- Rear half of the control box on a stacker's mast. The box weighs about 20 kg.
- Datum: the mast's front face, the centreline and the lower row of studs.
- Four M8 studs are welded to the mast at ±270, 0 and 205 up. Each has a flange at its foot, 9 mm wide and 1 high.
- The side walls are welded on 308 each side. The removable front meets this part 148 ahead of the mast.
- Through the roof: lamps with M10 studs at ±166, 126 ahead; an antenna with an M10 stud at 75, 110 ahead; M20 cable glands at -95, 80 ahead, and at 0, 20 ahead.
- Through the floor: an M25 gland at -270, 55 ahead.
- A 92 mm fan in one side blows air in; it must get out without letting dirt fall in.
- A mast tie crosses above; its bolts hang down to 280 up, and to 250 once they are drawn down to take up the stretch of the lift chains.
- 150 a year.

Floor, back and roof are one sheet of 2 mm DC01, laser-cut and given three bends. That leaves no seam over the electronics at the rear, and all openings come in one cut. The sheet is 616 mm wide, to meet the side walls.

The roof lies 242 mm above the lower studs, and the floor 115 below them. The tie's bolts clear the roof by 38 mm with new chains, and still by 8 when they are drawn right down. The lower part of the back slopes forward by 19 mm.

Welded studs stray, and the holes should take up 1 mm each way. The studs' 9 mm flanges sit in them, so they are 11 mm; holes of 10 mm would leave only 0.5 mm each way. An M8 washer, 16 mm wide, still covers them. Four M8 studs carry 20 kg easily, so the back needs no ribs.

Air leaves through twelve slots of 70 x 6 mm in the floor. Together they open about 49 cm², close to the fan's own free ring, so they hardly choke it. In the floor, nothing can fall in through them.

The roof has 11 mm holes for lamps and antenna and 20.5 for the glands; the floor has one of 25.5.

The part in CadQuery (millimetres):

```python
"""Box back, drawn where it sits on the truck: the mast's front face lies at x = 440, the lower studs at z = 1320, and ahead is toward -x."""

import cadquery as cq

SIDES = (-1, 1)
CLEAR = {3: 3.4, 4: 4.5, 5: 5.5, 6: 6.6, 8: 9, 10: 11, 12: 13.5, 16: 17.5}
EDGE_BREAK = 0.3  # chamfer on the outline and the slots, brushed by hand; round holes have none
WALL_X = 432
WALL_T = 8
MAST_X = WALL_X + WALL_T
CHAIN_R = 45
PULLEY_X = 465
BOX_SEAM = 292
BOX_Y = 310
BOX_Z0 = 1205
BOX_Z1 = 1562
BOX_T = 2
BOX_R = 2
BOX_KNEE = (421, 1288)
BOX_SCREWS = [(s * 270, z) for s in SIDES for z in (1320, 1525)]
VENT, VENT_SIZE, VENT_PITCH, VENTS = (355, -110), (70, 6), 16, 12  # in the floor, for the air that the fan blows in
LAMP_X = 314
LAMP_Y = 166
RADIO_Y = 75
ANTENNA_X = 330
BOX_LOOM, BOX_WIRES = (385, -270), [(360, -95), (PULLEY_X - CHAIN_R, 0)]

BOX_BACK = [(BOX_SEAM, BOX_Z0), (BOX_KNEE[0], BOX_Z0), (MAST_X, BOX_KNEE[1]), (MAST_X, BOX_Z1), (BOX_SEAM, BOX_Z1)]

# The bent sheet: radius BOX_R inside the bends, open ahead and at both ends
inside = (
    cq.Workplane("XZ")
    .polyline([(BOX_SEAM - 10, BOX_Z0), *BOX_BACK[1:-1], (BOX_SEAM - 10, BOX_Z1)])
    .close()
    .offset2D(-BOX_T)
    .extrude(BOX_Y, both=True)
    .edges("|Y and (not <X)")
    .fillet(BOX_R)
)
back = (
    cq.Workplane("XZ")
    .polyline(BOX_BACK)
    .close()
    .extrude(BOX_Y - BOX_T, both=True)
    .edges("|Y and (not <X)")
    .fillet(BOX_R + BOX_T)
    .cut(inside)
    .edges("(<X or <Y or >Y) exc (<X and |Z)")
    .chamfer(EDGE_BREAK)
)

# Vents, with both rims broken
vents = (
    cq.Workplane("XY", origin=(*VENT, BOX_Z0))
    .rarray(1, VENT_PITCH, 1, VENTS)
    .slot2D(*VENT_SIZE)
    .extrude(BOX_T)
)
reach_x, reach_y = VENT_SIZE[0] / 2 + 1, VENTS * VENT_PITCH / 2
vent_area = cq.selectors.BoxSelector(
    (VENT[0] - reach_x, VENT[1] - reach_y, BOX_Z0 - 1),
    (VENT[0] + reach_x, VENT[1] + reach_y, BOX_Z0 + BOX_T + 1),
    boundingbox=True,
)
back = back.cut(vents).edges(vent_area).edges("not |Z").chamfer(EDGE_BREAK)

# Round holes
screws = (
    cq.Workplane("YZ", origin=(MAST_X, 0, 0))
    .pushPoints(BOX_SCREWS)
    .circle((CLEAR[8] + 2) / 2)  # 1 mm each way round the studs' 9 mm flanges
    .extrude(-BOX_T)
)
loom = cq.Workplane("XY", origin=(*BOX_LOOM, BOX_Z0)).circle(25.5 / 2).extrude(BOX_T)
roof = cq.Workplane("XY", origin=(0, 0, BOX_Z1))
wires = roof.pushPoints(BOX_WIRES).circle(20.5 / 2).extrude(-BOX_T)
fittings = (
    roof.pushPoints([*[(LAMP_X, s * LAMP_Y) for s in SIDES], (ANTENNA_X, RADIO_Y)])
    .circle(CLEAR[10] / 2)
    .extrude(-BOX_T)
)

result = back.cut(screws).cut(loom).cut(wires).cut(fittings)
```
